Joins two folding blades to a drone's motor. Origin on the shaft's axis, at the motor's top face.

- Motor: a 4 mm pilot pin standing 4 mm high, and two M3 threads 9 mm either side of the axis.
- Blades: pivots 29 mm either side, in line with the threads. Each root has a 10.3 mm bore, is 9 mm tall, and is rounded to 16 mm round its pivot, with straight sides 10 mm long towards the blade.
- Each root runs between two washers 0.5 mm thick. A rubber ring on top needs 2 mm of height.
- A flat plate closes the top and is held by screws at the pivots and at the motor's threads.
- Each blade pulls outwards with 1,000 N at 5,300 rpm, at the middle of its root.
- The blades fold at least 90° either way, and then need a stop.
- It must run true. Outdoors, wet; 960 a year.

The pull decides this piece. Each blade turns on a solid 10 mm boss, bent at its foot by 1,000 N with a lever of 5 mm: 5,000 / 98 = 51 MPa. The base under it takes bending and pull together. At 18 × 5.5 mm that makes 1,000 × 7.75 / 91 + 1,000 / 99 = 95 MPa, and 6061-T6 yields at 276. I count on no help from the top plate.

Height adds up from the stack: 5.5 of base, 9 of root, two washers and 2 for the ring make 17.5 mm. A block in the middle rises to the same height, carries the plate and the motor's screws, and ends 12.5 mm from the axis. A root passes it with 0.5 mm to spare, then lands its flat side on it at about 93°.

The M3 threads in the bosses stop above the base, so the foot stays solid. Bosses, block and pilot hole are milled in one set-up, which makes it run true.

CAD program (CadQuery, mm):

```python
"""Rotor hub."""

import cadquery as cq

CLEAR = {3: 3.4, 4: 4.5, 5: 5.5}
CORE = {3: 2.5, 4: 3.3, 5: 4.2, 6: 5}
HUB_SCREW_X, PILOT_D = 9, 4  # two M3 on an 18 circle
BLADE_X, BOSS_D, BOSS_THREAD, BOSS_DRILL = 29, 10, 8.5, 10.5  # each boss takes its blade's whole pull
ROTOR_W = 18
ROTOR_BASE_T = 5.5
BLOCK_X = 12.5
WASHER_T = 0.5
BARREL_H = 9
DAMPER_GAP = 2
ROTOR_HUB_H = ROTOR_BASE_T + BARREL_H + 2 * WASHER_T + DAMPER_GAP
UP = (True, True, False)


def turned(profile):
    """A solid about z from (radius, height) points."""
    return cq.Workplane("XZ").polyline(profile).close().revolve(360, (0, 0), (0, 1))


def tapped(size, thread, drill):
    """A blind tapped hole down from z = 0, with the drill's point."""
    core = CORE[size] / 2
    return turned([(0, 0), (0, -drill - 0.6 * core), (core, -drill), (core, -thread), (size / 2, -thread), (size / 2, 0)])


hole = tapped(3, BOSS_THREAD, BOSS_DRILL)
hub = (
    cq.Workplane("XY")
    .slot2D(2 * BLADE_X + ROTOR_W, ROTOR_W)
    .extrude(ROTOR_BASE_T)
    .union(cq.Workplane("XY").box(2 * BLOCK_X, ROTOR_W, ROTOR_HUB_H, centered=UP))  # its ends stop the folded blades
    .pushPoints([(-BLADE_X, 0), (BLADE_X, 0)])
    .circle(BOSS_D / 2)
    .extrude(ROTOR_HUB_H)
    .cut(hole.translate((-BLADE_X, 0, ROTOR_HUB_H)))
    .cut(hole.translate((BLADE_X, 0, ROTOR_HUB_H)))
    .copyWorkplane(cq.Workplane("XY", origin=(0, 0, ROTOR_HUB_H)))
    .pushPoints([(-HUB_SCREW_X, 0), (HUB_SCREW_X, 0)])
    .hole(CLEAR[3])
    .pushPoints([(0, 0)])
    .hole(PILOT_D + 0.1)
)

result = hub
```
